- Job: keep spray and wash water out of an electronics housing, where a blanking panel covers an opening in its wall.
- The wall is flat, with an opening of 44 x 24 mm.
- The panel's back lies flat on the wall. It has a recess of 58 x 34 mm, 1 mm deep, centred on the opening. The middle of the recess is hollowed further, over 46 x 26 mm.
- Two screws, 32 mm either side of the centre, pull the panel down until its back touches the wall.
- The part must stay in the panel while the panel is offered up from the side.
- Environment: 0 to 45 °C, dust, pesticide mist, hose water without pressure.
- 1,000 a year.

Only two screws hold the panel, so the seal must close under a light, uneven force. Closed-cell foam does that where solid rubber would bow the panel. The foam is 1.5 mm thick in a recess 1 mm deep: the panel stops on the wall, and the foam is squeezed by a third however hard the screws are driven.

The outline is 57.6 x 33.6 mm, which leaves 0.2 mm all round in the recess. The floor left beside the hollow is only 4 mm wide along the long sides, so the frame is 3.5 mm wide. Its inner edge, 50.6 x 26.6 mm, stays on the floor and clear of the wall's opening.

It is cut in one stroke from adhesive-backed sheet with a steel-rule die. The adhesive holds it in the panel during fitting.

CAD program (FreeCAD, mm):

```python
"""Panel gasket."""

import FreeCAD as App
import Part
from FreeCAD import Vector

PANEL_RECESS, PANEL_GASKET_T = (58, 34, 1), 1.5  # foam, squeezed by a third


def inset_box(by):
    """A block as thick as the gasket, with every side moved inward from the recess."""
    length, width = PANEL_RECESS[0] - 2 * by, PANEL_RECESS[1] - 2 * by
    return Part.makeBox(length, width, PANEL_GASKET_T, Vector(-length / 2, -width / 2, 0))


PANEL_GASKET = 0.2
PANEL_GASKET_W = 3.5

gasket = inset_box(PANEL_GASKET).cut(inset_box(PANEL_GASKET + PANEL_GASKET_W))

result = gasket
Part.show(result)
```
